Users twist a soft air tube on to a blower by hand, and this part makes the connection. All z values run outward from the spigot's shoulder.

**Spigot:** 39.8 mm outside, 34.8 mm bore, 20 mm long. Two opposite bayonet slots, 4.2 mm wide, are centred on z = 8.5 mm and go through the wall. Their ends stop the twist.

**Tube:** the neck is 45 mm outside, with a 46.2 mm bead from z = 2.8 to 4 mm that must snap in and stay. Two opposite slots, 3.6 mm wide, run from its rear end to z = 10.5 mm. Its 49 mm shoulder stands at z = 16.2 mm.

A user may twist with 2 N·m. Air pressure adds 5 N along the axis. Expect dust. 100,000 blowers are made a year, each with one ring.

The tube is too soft to carry bayonet pins, so they belong on a hard ring. PA6 is tough enough for knocks and for the snap fit.

The ring is 50 mm across and 15.5 mm long. Its 45.1 mm bore steps out to 46.4 mm below z = 4.05 mm, and the tube's bead catches on that step. Two 4 mm pins reach through the spigot's whole wall.

At 2 N·m each pin takes 1 / 0.0187 = 53 N. From the ring's bore the lever would be 3.9 mm and the bending stress 33 MPa. A key 3.6 mm wide backs each pin to within 0.2 mm of the spigot. That cuts the lever to about 1.5 mm and the stress to some 12 MPa. The keys also fill the tube's slots and turn it.

The mould's halves meet inside at the pins' centre plane, where the bore is narrowest, so no slide is needed.

The model, in CadQuery:

```python
"""Nozzle ring."""

import math
import cadquery as cq

WALL, RIB_DRAFT = 2.5, 0.6
SPIGOT_D = 39.8
PIN_D = 4
PIN_AT = 8.5
RING_D, RING_FROM, RING_TO = 50, 0.5, 16
NECK_D = 45
BEAD_D = 46.2
BEAD_TO = 4
KEY_W = 3.6


def lean(height, draft=RIB_DRAFT):
    return abs(height) * math.tan(math.radians(draft))


SPIGOT_BORE = SPIGOT_D - 2 * WALL

r, bore, step = RING_D / 2, NECK_D / 2 + 0.05, BEAD_TO + 0.05
ring = (
    cq.Workplane("XZ")
    .polyline([
        (r, RING_FROM), (r - 0.2, RING_TO), (bore + 0.6, RING_TO), (bore + 0.1, RING_TO - 1.5), (bore, PIN_AT), (bore + 0.05, step),
        (BEAD_D / 2 + 0.1, step), (BEAD_D / 2 + 0.15, RING_FROM),
    ])
    .close()
    .revolve(360, (0, 0, 0), (0, 1, 0))
    .faces(">Z").edges(cq.selectors.RadiusNthSelector(-1)).fillet(0.6)
)

# bayonet pins
pin = (
    cq.Workplane("XZ", origin=(0, -SPIGOT_BORE / 2, PIN_AT))
    .circle(PIN_D / 2)
    .extrude(bore + 1 - SPIGOT_BORE / 2)
)

# a key backs each pin
key_from, key_to = SPIGOT_D / 2 + 0.2, bore + 1
key_root = PIN_AT - 0.5
key_height = key_root - RING_FROM
more = 2 * lean(key_height)
key = (
    cq.Workplane(cq.Plane((0, -(key_from + key_to) / 2, key_root), (1, 0, 0), (0, 0, -1)))
    .rect(KEY_W + more, key_to - key_from + more)
    .extrude(key_height, taper=RIB_DRAFT)
)

keyed_pin = pin.union(key)
result = ring.union(keyed_pin).union(keyed_pin.mirror("XZ"))
```
